- Upper half of a zipped medicine pouch that hangs under a drone. The whole pouch should hold 1.4 litres.
- Datum: the zip's centre line.
- Lower half: 148 x 198 mm outside, corners of 59 mm radius, 26.5 mm deep, its rim 0.5 mm below the datum.
- The zip's tape is 21 mm wide and is sewn flat round both halves. On one side, between the zip's ends, a cloth hinge is sewn on instead.
- Four webbing loops are sewn on the roof, centred 39 mm to each side and 37 mm fore and aft. Each covers 20 mm across and 36 mm along.
- The drone's floor is 53 mm above the datum; the loops and 8 mm pads must fit below it.
- Load: 1 kg, which together with the pouch itself pulls about 93 N in all on the loops in a hard landing.
- Must be light and keep its shape when empty. 50 a year.

A pouch that keeps its shape but can be sewn points to felt: cloth-faced polyester moulding felt, drawn hot over a simple form and trimmed. At 50 a year the form costs little. The wall is 2 mm.

The outline repeats the lower half's, so the zip runs straight from one to the other. The shell is 42.5 mm high. With the lower half that makes 66 mm inside over about 251 cm², or 1.6 litres after the rounded edges. Its roof ends 10 mm below the drone's floor, which the loops and pads fill.

The roof's edge has an 18 mm radius, which the felt can follow without creasing. Below it 24.5 mm of straight wall remains, more than the zip's half tape needs. Above, all four loops still lie on the flat, so each takes its 23 N through a flat seam.

The model, in FreeCAD:

```python
"""Pouch top. Its rim, z = 0 here, lies 0.5 mm above the zip's centre line."""

import FreeCAD as App
import Part
from FreeCAD import Vector

POUCH_W, POUCH_L, POUCH_CORNER, POUCH_T = 148, 198, 59, 2
ZIP_Z = 59
POUCH_TOP = 102
ZIP_GAP = 1
POUCH_TOP_R = 18


def pouch_form(height, edge, inset=0.0):
    """A pouch shell's body, its rim on z = 0."""
    w, l, h = POUCH_W - 2 * inset, POUCH_L - 2 * inset, height - inset
    form = Part.makeBox(w, l, h, Vector(-w / 2, -l / 2, 0))
    corners = [e for e in form.Edges if e.BoundBox.ZLength > h / 2]
    form = form.makeFillet(POUCH_CORNER - inset, corners)
    top_edges = [e for e in form.Edges if e.CenterOfMass.z > h - 0.01]
    return form.makeFillet(edge - inset, top_edges)


def pouch_shell(height, edge):
    outside, inside = pouch_form(height, edge), pouch_form(height, edge, POUCH_T)
    return outside.cut(inside)


result = pouch_shell(POUCH_TOP - ZIP_Z - ZIP_GAP / 2, POUCH_TOP_R)
Part.show(result)
```
